A stop vane, cut from 12 mm plate with a 38.3 mm hole, has to be held on a 25 mm h7 shaft. When a scoop hits something buried, the vane lands on a fixed pin and up to 610 N·m passes between it and the shaft. The shaft has two keyways at this place, 120 degrees apart, each for an 8 × 7 × 40 mm key that stands 3 mm proud. Outside the vane the shaft passes through a 48 mm wide slot in a fixed plate, and a bearing's ring begins 41 mm from the vane's inner face. The place is hooded but damp and salty. The yearly need is one.

Torque through the keys sets the length. One key would bear on the hub with 610 / 0.0125 m = 48.8 kN over 32 × 3 mm, or 508 MPa, well above S355's yield. Two keys halve that to 254 MPa if they share evenly, so I broach both keyways, 120 degrees apart.

The hub is 32 mm long, which uses the whole straight part of a 40 mm key and stays 9 mm short of the bearing. Its 45 mm diameter turns in the 48 mm slot with 1.5 mm to spare each side.

A 38 mm spigot, 12 mm long, centres the vane, and the shoulder behind it sets the vane square for welding. S355 bar turns and welds well. An M6 set screw over the first keyway presses on its key and keeps the hub from creeping along the shaft. The bore is 25.03 mm and is masked when the rest is powder-coated.

The model, in build123d:

```python
"""Vane hub. A hub with a second keyway: two keys carry a snag's torque to the vane"""

from build123d import *

SPROCKET_THICK = 12  # the vane's thickness, and so the spigot's length
SHAFT, MOTOR_SHAFT = 25, 20
KEYS = {SHAFT: (8, 7, 4, 3.3), MOTOR_SHAFT: (6, 6, 3.5, 2.8)}  # DIN 6885: width, height, depth in shaft and in hub
HUB_D, HUB_BORE, HUB_LENGTH, HUB_SPIGOT, HUB_SCREW, HUB_SCREW_AT = 45, 25.03, 32, 38, 6, 10
VANE_KEY_TURN = 120  # from the vane's first key to its second
UP = Vector(0, 0, 1)
FORE = Vector(1, 0, 0)


def at(point, z=UP, x=None):
    """A place whose own z, and x, point these ways."""
    return Location(Plane(origin=point, x_dir=x, z_dir=z))


def pierce(places, d, depth):
    """Holes from each place inward."""
    with Locations(*places):
        with Locations((0, 0, 0.5)):
            Cylinder(d / 2, depth + 1, align=(Align.CENTER, Align.CENTER, Align.MAX), mode=Mode.SUBTRACT)


def turned(*outline, about=Axis.Z):
    """A body of revolution through these (radius, length along the axis)."""
    with BuildSketch(Plane(about.location * Plane.XZ.location)) as section:
        Polygon(*outline, align=None)
    revolve(section.sketch, axis=about)


def hub_keyway(shaft):
    """The keyway of a hub about z, toward +x."""
    Box(shaft / 2 + KEYS[shaft][3], KEYS[shaft][0], 200, align=(Align.MIN, Align.CENTER, Align.CENTER), mode=Mode.SUBTRACT)


def make_hub():
    """Keyed, with a spigot for the vane, whose inner face lies on z = 0"""
    r, s, b = HUB_D / 2, HUB_SPIGOT / 2, HUB_BORE / 2
    with BuildPart() as hub:
        turned((b + 0.5, 0), (s - 0.5, 0), (s, 0.5), (s, SPROCKET_THICK), (r, SPROCKET_THICK), (r, HUB_LENGTH - 0.5), (r - 0.5, HUB_LENGTH), (b + 0.5, HUB_LENGTH), (b, HUB_LENGTH - 0.5), (b, 0.5))
        hub_keyway(SHAFT)
        pierce([at((r, 0, HUB_LENGTH - HUB_SCREW_AT), FORE)], HUB_SCREW, r - b)
    return hub.part


with BuildPart() as hub:
    add(make_hub())
    with Locations(Rot(0, 0, -VANE_KEY_TURN)):
        hub_keyway(SHAFT)

result = hub.part
```
